- Axial fan wheel that blows air upward through a laptop cooling pad. It must be quiet.
- Datum: the motor's mounting face, heights upward.
- Motor cup: ∅35, from height 5 to 16, with four ∅4 holes through its 1 mm top on a 10 mm radius. The motor's fixed base is ∅40 and 4 high.
- Duct bore: ∅190.
- Below: wire clips reach height 0. The motor's two wires leave the side of its base, their tops at height 1.6. Above: a steel deck at height 22.
- Keep 2 mm clear of everything fixed.
- Speed up to 800 rpm, anticlockwise seen from above; motor input 2 W.
- Fitted by hand pressure from above; must not slip or work loose.
- 60,000 a year.

A wheel 184 mm across leaves 3 mm to the duct, and at 800 rpm its tips run at only 7.7 m/s, which keeps it quiet. It is injection-moulded in PC with a pin gate at the hub's centre, so that it fills evenly and stays balanced.

Thirteen blades, 1.5 mm thick, flatten from about 47° at the hub to 20° at the tip, because the tip moves faster. In plan they do not overlap: near the tip they are 27 mm wide at a spacing of 45 mm. Two mould halves can therefore part between them without slides. The hub narrows upward to free the upper half, but under each blade, where only the lower half can form it, that would trap the lower half by up to 0.2 mm. There its wall narrows downward instead, to ∅47.4 at the rim.

The ∅48 hub clears the motor's base and ends at height 18, 4 mm below the deck. Its rim is at height 3.6, which keeps it 2 mm above the motor's wires; at 2.5 it would pass only about 1 mm above them. Inside, a sleeve grips the cup 0.1 mm tight over its top 3 mm, a hoop strain of 0.3%. Below that it widens as a lead-in to ∅35.4, because a mouth of ∅35, the cup's own size, would leave no play to start the cup. Four ∅3.8 pegs enter the cup's holes and take the torque if the grip slips.

The model, in FreeCAD:

```python
"""Impeller."""

import math
import FreeCAD as App
import Part
from FreeCAD import Vector

BLADES, FAN_R, HUB_R, BLADE_T = 13, 92, 24, 1.5
BLADE_ROWS = ((22.5, 7.5, 0.5, 8), (55, 18, -2.5, 11), (93, 27, 1.5, 10))  # radius, width, sweep, rise
FAN_H = 18
HUB_Z = 3.6  # 2 mm above the motor's wires
BLADE_Z = 9.5
CUP_D, CUP_TOP, CUP_HOLE, CUP_HOLE_R = 35, 16, 4, 10

ORIGIN, AXIS = Vector(0, 0, 0), Vector(0, 0, 1)


def blade_line(width, sweep, rise):
    """Trailing edge, middle and leading edge of a blade's cambered section, as (y, z)."""
    return [(sweep - width / 2, BLADE_Z + rise / 2), (sweep, BLADE_Z - rise / 12), (sweep + width / 2, BLADE_Z - rise / 2)]


def ring(profile):
    """Solid turned about the fan's axis from a closed profile of (radius, z) points."""
    points = [Vector(r, 0, z) for r, z in profile]
    return Part.Face(Part.makePolygon(points + points[:1])).revolve(ORIGIN, AXIS, 360)


sections = []
for radius, width, sweep, rise in BLADE_ROWS:
    half = BLADE_T / 2 * math.hypot(1, rise / width)
    face, back = ([Vector(radius, y, z + h) for y, z in blade_line(width, sweep, rise)] for h in (half, -half))
    sections.append(Part.Wire([
        Part.Arc(*face).toShape(),
        Part.LineSegment(face[2], back[2]).toShape(),
        Part.Arc(back[2], back[1], back[0]).toShape(),
        Part.LineSegment(back[0], face[0]).toShape(),
    ]))
# half a turn keeps the cylinder's seam off the blade's tip
blade = Part.makeLoft(sections, True).common(Part.makeCylinder(FAN_R, FAN_H).rotated(ORIGIN, AXIS, 180))

impeller = Part.makeCone(HUB_R, HUB_R - 0.3, FAN_H - HUB_Z, Vector(0, 0, HUB_Z))
impeller = impeller.makeFillet(2, [e for e in impeller.Edges if e.BoundBox.ZMin > FAN_H - 1])

# under each blade the hub's wall narrows downward, to free the lower mould half
root = blade_line(9, 0.3, 9)  # just wider than a blade where it meets the hub
outline = [Vector(0, y, z) for y, z in [(root[0][0], 0), *root, (root[-1][0], 0), (root[0][0], 0)]]
relief = (
    ring([(HUB_R - 0.3, HUB_Z), (HUB_R + 1, HUB_Z), (HUB_R + 1, FAN_H), (HUB_R - 0.15, FAN_H)])
    .rotated(ORIGIN, AXIS, 180)  # seam away from the root
    .common(Part.Face(Part.makePolygon(outline)).extrude(Vector(HUB_R + 2, 0, 0)))
)
for i in range(BLADES):
    turn = ORIGIN, AXIS, 90 + i * 360 / BLADES
    impeller = impeller.cut(relief.rotated(*turn)).fuse(blade.rotated(*turn))

inside = Part.makeCone(HUB_R - 1.6, HUB_R - 1.9, CUP_TOP - HUB_Z, Vector(0, 0, HUB_Z))

# sleeve, 0.1 tight on the rotor cup, and pegs that take the torque
sleeve = ring([
    (CUP_D / 2 + 0.2, CUP_TOP - 8),
    (CUP_D / 2 + 1.3, CUP_TOP - 8),
    (CUP_D / 2 + 1.5, CUP_TOP),
    ((CUP_D - 0.1) / 2, CUP_TOP),
    ((CUP_D - 0.1) / 2, CUP_TOP - 3),
])
pegs = [
    Part.makeCylinder(CUP_HOLE / 2 - 0.1, 1.2, Vector(x, y, CUP_TOP - 1.2))
    for x, y in ((CUP_HOLE_R, 0), (0, CUP_HOLE_R), (-CUP_HOLE_R, 0), (0, -CUP_HOLE_R))
]

result = impeller.cut(inside).multiFuse([sleeve, *pegs])
Part.show(result)
```
